Two booms hang under each survey drone's wing, 120 a year, and each carries an electric lift rotor 590 mm ahead of its middle and another 590 mm behind. The wing holds it in two 26 mm long clamps, centred 38 mm ahead of the middle and 132 mm behind; these and the motor mounts have 30.1 mm bores. A 3 mm dowel on top sets it upright in the rear clamp, and one more at each motor, 564 mm out. Round speed controllers, 26.6 mm in diameter, slide inside to 500 mm either way, are screwed from below with M3 and must shed their heat through the wall. Power enters from above through 9.9 mm plug necks, 8 mm ahead of the middle and 32 mm behind it, and leaves at the rotors through bushes for 10 mm holes. The motor mounts reach 52 mm beyond the rotors' axes, and a plug with an O-ring 27.6 mm across closes each end. Each rotor pulls up with 120 N at most.

The bores and the controllers leave a tube of 30 mm outside and 27 mm inside. Aluminium conducts the controllers' heat outward, and drawn tube only needs sawing, drilling and a lead-in at each end.

At the front clamp's edge the lever is 590 - 51 = 539 mm, so 120 N gives 64.7 N m. The section modulus is 912 mm³, which makes 71 MPa. The worst place is the power hole just behind that clamp. With both rotors pulling it still sees 64 N m, or 70 MPa on the full section. The hole is a third of the tube's diameter wide, which raises the factor at its edge from a small hole's 3 to about 4, and the stress there to about 280 MPa. 7075-T6 yields near 500 MPa. A softer 6061 tube, near 275 MPa, would yield there.

The tube is 1,288 mm long, 54 mm beyond each rotor's axis. The lead holes are 10 mm and the dowel holes 3.05 mm, all through the top wall only. The 3.4 mm controller holes are in the bottom.

Each end of the bore has a lead-in 0.5 mm deep and 1.5 mm long. The plugs' O-rings stand 0.3 mm a side over the bore, so a square edge would cut them; the lead-in opens to 28 mm and clears them by 0.2 mm a side. It leaves 1 mm of wall at the mouth and stops 0.5 mm short of the motor mount, which grips the full wall.

The part in build123d (millimetres):

```python
"""Boom."""

from functools import cache
from build123d import *

CLEAR = {3: 3.4, 4: 4.5, 5: 5.5}  # clearance holes, ISO 273
ROOT_X, WING_Y, WING_Z, INCIDENCE = 110, -128, 404, 1.5
DUCT_Y = (120, 160)
BOOM_D = 30
BOOM_WALL = 1.5
BOOM_END = 644
LEAD_IN = (0.5, 1.5)  # depth and length, at each end of the bore, for the plugs' O-rings
ROTOR_Y = 590
CLAMP_Y = (-38, 132)
CLOCK_HOLE = 3.05
RING_Y = (-46, 26)
ESC_Y = 500
LEAD_HOLE = 10
WING_AT = Pos(ROOT_X, WING_Y, WING_Z) * Rot(-INCIDENCE, 0, 0)
ON_FLOOR = (Align.CENTER, Align.CENTER, Align.MIN)
HANGING = (Align.CENTER, Align.CENTER, Align.MAX)
CUT = Mode.SUBTRACT


def at(place, *point):
    return (place * Pos(*point)).position


FEED_Y = [round(at(WING_AT, 0, y, -15).Y) for y in DUCT_Y]
CLOCK_Y = (RING_Y[1] - ROTOR_Y, CLAMP_Y[1], ROTOR_Y - RING_Y[1])


@cache
def make_boom():
    with BuildPart() as boom:
        with BuildSketch(Plane.XZ):
            Circle(BOOM_D / 2)
            Circle(BOOM_D / 2 - BOOM_WALL, mode=CUT)
        extrude(amount=BOOM_END, both=True)
        with Locations(*[Plane((0, y, 0), z_dir=(0, -y, 0)).location for y in (BOOM_END, -BOOM_END)]):
            Cone(BOOM_D / 2 - BOOM_WALL + LEAD_IN[0], BOOM_D / 2 - BOOM_WALL, LEAD_IN[1], align=ON_FLOOR, mode=CUT)
        with Locations(*[(0, y) for y in (*FEED_Y, ROTOR_Y, -ROTOR_Y)]):
            Cylinder(LEAD_HOLE / 2, BOOM_D, align=ON_FLOOR, mode=CUT)
        with Locations(*[(0, y) for y in CLOCK_Y]):
            Cylinder(CLOCK_HOLE / 2, BOOM_D, align=ON_FLOOR, mode=CUT)
        with Locations((0, ESC_Y), (0, -ESC_Y)):
            Cylinder(CLEAR[3] / 2, BOOM_D, align=HANGING, mode=CUT)
    return boom.part


result = make_boom()
```
